- Left side member of a towed harrow's welded frame. Distances run rearward from the drawbar's pivot axis.
- Pivot: an M16 bolt, crosswise, at 0. It is loaded 8 mm inside the inner face, with 8.9 kN forwards and 32° down.
- Inner face: 210 mm left of the frame's centreline. Welded to it are a skewed front beam (centre at 165), a square crossmember (510) and a 60 mm guide sleeve (565).
- Outer face: 260 mm left of the centreline. A short beam in line with the front one is welded there.
- Rear end: butts against a beam whose front face crosses the rail's centreline at 913. That beam stands 8° off square, its left end forward.
- Underside: a gusset is welded along the inner edge, centred at 565.
- The front end stays open for a push-in cap for 50 mm square tube.
- Outdoors, in mud. 1,000 a year.

The faces at 210 and 260 mm call for a 50 mm section, and square tube gives every neighbour a flat to weld to. I take 50 × 50 × 3 mm in S355, sawn square in front and mitred 8° behind, 938 mm long on its centreline.

The front beam props the rail 165 mm behind the pivot. The downward part of the load is 4.8 kN, so bending there is 4.8 kN × 165 mm / 7.9 cm³ = 100 MPa, far below yield.

The pivot hole is 16.2 mm, 25 mm from the front end. The bolt is loaded beside the rail, so the inner wall takes 8.9 × 56.5 / 47 = 10.7 kN: 10,700 / (3 × 16) = 223 MPa. The load pushes towards the open end, where 17 mm of wall is left ahead of the hole. It is reamed after welding, in line with the opposite rail, because weld shrinkage would move a finished hole. Powder coat follows, with the bore masked.

The model, in FreeCAD:

```python
"""Left rail. x runs rearward from its front end, 25 mm ahead of the pivot axis; y runs to the right from its own centreline, z up."""

from math import cos, radians, tan
import FreeCAD as App
import Part
from FreeCAD import Vector

TUBE, CORNER = 50, 5
WALL = 3
RAIL_Y = 235
SKEW = 8
REAR_X = 996
HOLE_16 = 16.2
COS, TAN = cos(radians(SKEW)), tan(radians(SKEW))
PIVOT_X = 25

y = -RAIL_Y
length = REAR_X - TUBE / 2 / COS + y * TAN


def rounded_bar(size, corner):
    """Square bar along x from 0, long enough for the rear mitre."""
    bar = Part.makeBox(length + TUBE, size, size, Vector(0, -size / 2, -size / 2))
    return bar.makeFillet(corner, [e for e in bar.Edges if e.BoundBox.XLength > 1])


tube = rounded_bar(TUBE, CORNER).cut(rounded_bar(TUBE - 2 * WALL, CORNER - WALL))

# Rear mitre, seen from above
outline = Part.makePolygon([
    Vector(length - TUBE * TAN, -TUBE, -TUBE),
    Vector(length + 2 * TUBE, -TUBE, -TUBE),
    Vector(length + 2 * TUBE, TUBE, -TUBE),
    Vector(length + TUBE * TAN, TUBE, -TUBE),
    Vector(length - TUBE * TAN, -TUBE, -TUBE),
])
mitre = Part.Face(outline).extrude(Vector(0, 0, 2 * TUBE))

pivot = Part.makeCylinder(HOLE_16 / 2, 2 * TUBE, Vector(PIVOT_X, -TUBE, 0), Vector(0, 1, 0))

result = tube.cut(mitre).cut(pivot)
Part.show(result)
```
